Design the piece that joins a folding dust cover to the top of a screw jack. The jack ends in a round neck, 74 mm in diameter and 16 mm high, on a flat top 114 mm across. That flat top is the datum. Round the neck runs a groove 0.5 mm deep and 4 mm wide, with its middle at 8.5 mm. A hose clamp 13 mm wide is to hold the piece there. The cover's lowest fold is 118 mm across and 3 mm high; its underside lies at 23.5 mm, and it is to be bonded in and held at its edge. As the cover opens and shuts, up to a litre of air a second must pass, without letting falling grit in. The cover pulls only lightly. Fitters remove the piece over a 68 mm collar; 300 are made each year.

Falling grit decides where the air goes: through the underside of the cover, where holes face down. There are four, 6 mm each, on a 94 mm circle. Together they have 113 mm², and a litre a second passes at about 9 m/s.

The piece is moulded in chloroprene, pressed along its axis, with the mould parting at the rim. Rubber lets the lip and the rib strip off the core, and lets the clamp close the sleeve on the neck.

The sleeve has a 74 mm bore, a 1 mm wall and 16 mm of length, enough for the 13 mm clamp. A rib inside, 0.5 x 4 mm, drops into the groove, so the cover cannot pull the sleeve off. The bore also passes the 68 mm collar.

From the sleeve a shallow cone widens to a flat seat for the fold. The 121 mm rim wraps round it, and a lip of 114 mm bore holds it by 2 mm all round while the bond sets and afterwards.

The model, in build123d:

```python
"""Neck cuff."""

from build123d import *

NECK_D, NECK_H = 74, 16
SKIN = 1
CREST_D = 118
CREST_R = 1.5
FOLDS, FOLD_PITCH, FIRST_CREST = 10, 18, 25
VENTS, VENT_D, VENT_CIRCLE = 4, 6, 94  # in the neck's cuff; they pass a litre a second at full speed
RIM_D, RIM_LIP_D, RIM_SEAT_D, CUFF_L = 121, 114, 110, 16
RIB_H, RIB_W = 0.5, 4  # the band squeezes a rib of the cuff into a groove
NECK_RIB_Z = NECK_H / 2 + 0.5


def round_corners(sketch, radii):
    """Rounds the corner of the open sketch that lies nearest to each point."""
    for point, radius in radii:
        fillet(sketch.vertices().sort_by_distance((*point, 0))[0], radius)


def cuff_rib(d, z):
    """The rib inside a cuff of that diameter, and so the groove that takes it."""
    with BuildPart() as rib, Locations((0, 0, z)):
        Cylinder((d + SKIN) / 2, RIB_W)
        Cylinder(d / 2 - RIB_H, RIB_W, mode=Mode.SUBTRACT)
    return rib.part


CRESTS = [FIRST_CREST + k * FOLD_PITCH for k in range(FOLDS + 1)]
BELLOWS_ENDS = (CRESTS[0] - CREST_R, CRESTS[-1] + CREST_R)
NECK_CUFF = (NECK_D, BELLOWS_ENDS[0] - NECK_RIB_Z)
RIM_H = 2 * CREST_R + SKIN


def make_cuff(bore, drop):
    """Sleeve and end disc; its rim wraps the cover's lowest fold, whose underside lies on z = 0, 23.5 mm above the jack's flat top."""
    end, root, sleeve = -drop - CUFF_L / 2, CUFF_L / 2 - drop, bore + 2 * SKIN
    with BuildPart() as cuff:
        with BuildSketch(Plane.XZ) as section:
            with BuildLine():
                Polyline([(d / 2, z) for d, z in ((bore, end), (bore, root + SKIN), (RIM_SEAT_D, 0), (CREST_D, 0), (CREST_D, RIM_H - SKIN), (RIM_LIP_D, RIM_H - 0.8 * SKIN),
                                                  (RIM_LIP_D, RIM_H), (RIM_D, RIM_H), (RIM_D, -SKIN), (RIM_SEAT_D, -SKIN), (sleeve, root + 0.3), (sleeve, end))], close=True)
            make_face()
            round_corners(section, [((RIM_D / 2, RIM_H), 2), ((RIM_D / 2, -SKIN), 2), ((CREST_D / 2, 0), 1), ((CREST_D / 2, RIM_H - SKIN), 1), ((bore / 2, root + SKIN), 1.8), ((sleeve / 2, root), 0.8)])
        revolve(axis=Axis.Z)
        add(cuff_rib(bore, -drop))
    return cuff.part


with BuildPart() as cuff:
    add(make_cuff(*NECK_CUFF))
    with PolarLocations(VENT_CIRCLE / 2, VENTS):
        Hole(VENT_D / 2)

result = cuff.part
```
